A 12 m workboat needs a watertight wall between its cabin and engine room, one a boat and four a year. Heights are from the inside of the keel plate, widths from the centreline. The bottom is flat to ±180, then rises at 15 degrees. Side bulkheads join at ±1,300, and a deck lies on top at 1,330. Bottom stringers 8 wide and 100 high run through at ±450, ±780 and ±1,250. The cabin floor meets the fore face at 718 to 730, out to ±1,160. Engine beds, 80 square, butt on the aft face at ±250, ±620 and ±1,180, from 400 to 480. Two fuel tanks stand 32 behind, with a 274 gap between them at the centreline. Six sealed sleeves of 120 outside diameter must pass: one for a bilge hose at 70 to starboard, height 280, and five for cables and small hoses above the cabin floor. Either side may flood to the deck.

The wall follows the hull's section, so the free choices are thickness and where the sleeves go. I laser-cut it from 8 mm 5052-H32 sheet, which welds to the aluminium around it; outline, slots and holes come in one cut.

Flooded to the deck, the strip below the cabin floor stands 718 mm unsupported. Its mean head is 0.97 m, or 9.8 kN/m². That gives 0.0098 × 718²/8 = 631 N mm per mm of width, and 631 × 6/8² = 59 N/mm² away from holes, ignoring the help of the engine beds. Just outboard of the floor's edge at ±1,160 a taller strip stands 1,067 mm from the bottom to the deck, if the help of the bed at ±1,180 is ignored too. Its mean head is 0.53 m, or 5.4 kN/m². That gives 0.0054 × 1067²/8 = 768 N mm per mm of width, and 768 × 6/8² = 72 N/mm², the highest figure. Away from holes and welds the sheet yields at about 160 N/mm², but beside a weld at only about 65 N/mm². The weld to each side bulkhead at ±1,300 runs up a strip 1,030 mm tall, under a mean 5.2 kN/m². That gives 0.0052 × 1030²/8 = 690 N mm per mm of width, and 690 × 6/8² = 65 N/mm², so only the help of the bed, 80 mm inboard, leaves it a margin. These welds and the welds round the lower sleeve still need a pressure test.

The upper sleeves stand in two columns at ±70, three to port and two to starboard, 140 apart. Both columns open into the gap between the tanks, with 19 mm of plate left between holes. The stringer slots are 9 wide, reach 1 above the stringers and are welded shut. The sleeve holes are 121. Slots of 8 by 100 and holes of 120 would leave nothing for the tolerances of bar, tube and cut, and the stringers and sleeves might not go in. There is no drain hole, so engine room water stays out of the cabin.

CAD program (FreeCAD, mm):

```python
"""Cabin bulkhead. x runs aft from the bow, y to starboard from the centreline and z up; the inside of the keel plate lies at z = 420."""

import math
import FreeCAD as App
import Part
from FreeCAD import Vector

TRANSIT_D = 120
PLAY = 1  # room for the stringers in their slots and the sleeves in their holes, closed by the welds
KEEL_Z, KEEL_HALF, DEADRISE = 420, 180, 15
FRAME_T = 8
FRAME = [1450 + 950 * k for k in range(11)]
CABIN_AFT = FRAME[4]
STRINGER = (100, 8, 0)
STRINGER_Y = (450, 780, 1250)
WELL_HALF = 1300
WELL_Z = 1750
TRANSITS = [(-70, 1300), (-70, 1440), (-70, 1580), (70, 1300), (70, 700), (70, 1440)]
AFT = Vector(1, 0, 0)


def tan(a): return math.tan(math.radians(a))


def bottom_z(y):
    return KEEL_Z + (abs(y) - KEEL_HALF) * tan(DEADRISE)


def stringer_slots():
    return [(side * y, bottom_z(y + STRINGER[1] / 2), STRINGER[1] + PLAY, 2 * (STRINGER[0] + PLAY)) for y in STRINGER_Y for side in (-1, 1)]


outline = [
    (-KEEL_HALF, KEEL_Z),
    (KEEL_HALF, KEEL_Z),
    (WELL_HALF, bottom_z(WELL_HALF)),
    (WELL_HALF, WELL_Z),
    (-WELL_HALF, WELL_Z),
    (-WELL_HALF, bottom_z(WELL_HALF)),
]
t = FRAME_T

points = [Vector(CABIN_AFT, y, z) for y, z in outline]
blank = Part.Face(Part.makePolygon(points + points[:1])).extrude(AFT * t)

holes = [Part.makeCylinder((TRANSIT_D + PLAY) / 2, t, Vector(CABIN_AFT, y, z), AFT) for y, z in TRANSITS]
windows = [Part.makeBox(t, w, h, Vector(CABIN_AFT, y - w / 2, z - h / 2)) for y, z, w, h in stringer_slots()]

result = blank.cut(holes + windows)
Part.show(result)
```
